- Fills the space between a drone's round tail boom and the flat foot of the fin on top, and steadies the fin.
- Datum: the boom's axis; x aft from the wing's leading edge.
- Boom: 46 across, glued to this part. Fin's foot: flat, 34 above the axis, from x = 606 aft, about 33 wide.
- Two screws at x = 660 and 750 hold the fin. They run in metal sleeves, 10 across, which take the clamping force from boom to fin.
- A round cable socket, 11.6 across, is glued in at x = 705, flush with the fin's foot.
- Full elevator pushes the fin down with 62 N at x = 1,200.
- Room: x = 590 to 805, up to 33 wide. Behind it, from x = 807.5, a motor screw's washer lies on top of the boom. This part is in the airstream, in sun and rain.
- 120 a year.

The sleeves carry the clamping, so this part only has to fit a round tube below and a flat foot above. That shape suits printing in PETG. It lies on its flat top while printing, so the hollow for the boom opens upward and needs no support.

The fin's load hangs far behind the screws. I let the saddle run on to x = 796, 46 mm past the rear screw, so the fin leans on its end. If the front screw alone held, it would pull with 62 × 404 / 136 = 184 N.

It is 28 mm wide, a little narrower than the fin at its thickest. The sides stop 19.8 mm above the boom's axis, which leaves a foot about 2 mm wide in place of a feather edge. The corners are cut off by 9 mm in plan.

The holes are 10.4 mm for the sleeves and 12 mm for the socket.

CAD program (OpenSCAD, mm):

```openscad
// Fin saddle. u (x) runs aft from the wing's leading edge and w (z) up from the wing's chord, so the boom's axis lies at w = -39.

$fn = 96;

BOND = 0.1;
PANEL_PLUG = [12, 12];
BOOM_W = -39;
BOOM = [46, 1.2];
BOOM_TOP_W = BOOM_W + BOOM[0] / 2;
FIN_SCREW_U = [660, 750];
TAIL_LEAD_U = 705;
CRUSH_D = 10;
SADDLE_WIDTH = 28;
SADDLE_FOOT_W = -19.2;
FIN_SADDLE_U = [600, 796];
FIN_ROOT_W = -5;

module chamfered_oblong(length, width, chamfer) {
    hull() {
        square([length, width - 2 * chamfer], center = true);
        square([length - 2 * chamfer, width], center = true);
    }
}

// Fills the corner between the round boom and what it carries; top: that face's w.
module saddle(ends, top) {
    length = ends[1] - ends[0];
    translate([(ends[0] + ends[1]) / 2, 0, 0])
        difference() {
            translate([0, 0, SADDLE_FOOT_W])
                linear_extrude(top - SADDLE_FOOT_W)
                    chamfered_oblong(length, SADDLE_WIDTH, 9);
            translate([0, 0, BOOM_W])
                rotate([0, 90, 0])
                    cylinder(r = BOOM[0] / 2 + BOND, h = 2 * length, center = true);
        }
}

module hole(u, diameter) {
    translate([u, 0, BOOM_TOP_W])
        cylinder(d = diameter, h = 40, center = true);
}

difference() {
    saddle(FIN_SADDLE_U, FIN_ROOT_W);
    for (u = FIN_SCREW_U)
        hole(u, CRUSH_D + 0.4);
    hole(TAIL_LEAD_U, PANEL_PLUG[0]);
}
```
